This is the pressure-tight barrel of an underwater gripper, with the motor and screw inside. It works in seawater at 100 m, with 10 bar outside and air within.

Datum: the barrel's rear end.

- End pieces, one in each end, with shoulders 218 mm apart. Each plug is 34.3 mm across for its first 7 mm, then 33.4 mm to 16 mm deep. A 30 x 2 mm O-ring sits in a 30.3 mm groove, 10.3 to 13 mm from the end.
- Each plug has two M3 threads on opposite sides, 4.5 mm from the end.
- Mechanism: up to 32 mm across.
- Clamp under the hull: 38 mm bore, 12 mm wide, centred at 130 mm.

The jaw tips are at 340 mm and may take a sideways knock of 100 N. The O-rings must go in without being cut. 2,000 a year.

Drawn 6061-T6 tube of 38 x 2.5 mm already fits both the clamp and the 32 mm mechanism, so only the ends are machined. Anodising protects it from the sea.

Neither load is severe. Pressure gives a hoop stress of 19/2.25 = 8.4 MPa where the seal seats thin the wall. The knock bends the tube at the clamp with 100 N x 210 mm = 21 N m, which is 9 MPa on a section modulus of 2,320 mm³. The wall is there for the steps bored into it.

Each end has a 33.5 mm seal seat. Over the 30.3 mm groove this leaves 1.6 mm for a 2 mm cord, a squeeze of 20%. The first 7 mm open to 34.5 mm, wider than the O-ring, so the ring passes the two 3.2 mm screw holes without touching their edges. A 1.5 mm cone then leads it into the seat. At the mouth 1.75 mm of wall remains, outside the seal.

The model, in FreeCAD:

```python
"""Gripper tube, along Z. Its rear end, the brief's datum, lies at z = 10, and its front end at z = 228."""

import math
import FreeCAD as App
import Part
from FreeCAD import Vector


def polar(radius, angle):
    return radius * math.cos(math.radians(angle)), radius * math.sin(math.radians(angle))


TUBE_D = 38
TUBE_BORE = 33
TUBE_SEAT = 33.5
CAP_L = 10
SPIGOT_L = 16
TUBE_END = 228
TUBE_SCREWS = 4.5
TUBE_MOUTH, MOUTH_L = 34.5, 7  # wider than the O-rings, which pass the screw holes untouched


def half_section(points):
    """A half section (r, z) to revolve about Z; a third number chamfers that corner."""
    corners = chamfered(points)
    return Part.Face(Part.makePolygon([*corners, corners[0]]))


def chamfered(points):
    corners = []
    for before, (r, z, *size), after in zip([points[-1], *points], points, [*points[1:], points[0]]):
        corner = Vector(r, 0, z)
        if size:
            corners += [corner + (Vector(p[0], 0, p[1]) - corner).normalize() * size[0] for p in (before, after)]
        else:
            corners.append(corner)
    return corners


_tube = TUBE_D / 2
TUBE_SCREWS_Z = (CAP_L + TUBE_SCREWS, TUBE_END - TUBE_SCREWS)
TUBE_BORE_END = [(TUBE_MOUTH / 2, 0, 0.4), (TUBE_MOUTH / 2, MOUTH_L), (TUBE_SEAT / 2, MOUTH_L + 1.5), (TUBE_SEAT / 2, SPIGOT_L + 1), (TUBE_BORE / 2, SPIGOT_L + 2)]  # radius, depth
GRIPPER_TUBE = [(_tube, CAP_L, 0.3), (_tube, TUBE_END, 0.3), *[(r, TUBE_END - depth, *edge) for r, depth, *edge in TUBE_BORE_END], *[(r, CAP_L + depth, *edge) for r, depth, *edge in reversed(TUBE_BORE_END)]]


def side_hole(z, radius, d, depth, angle=0):
    """A hole drilled toward the axis from this radius."""
    return Part.makeCylinder(d / 2, depth + 1, Vector(*polar(radius + 1, angle), z), Vector(*polar(-1, angle), 0))


tube = half_section(GRIPPER_TUBE).revolve(Vector(0, 0, 0), Vector(0, 0, 1), 360)
tube = tube.cut([side_hole(z, _tube, 3.2, 4, angle) for z in TUBE_SCREWS_Z for angle in (0, 180)])

result = tube
Part.show(result)
```
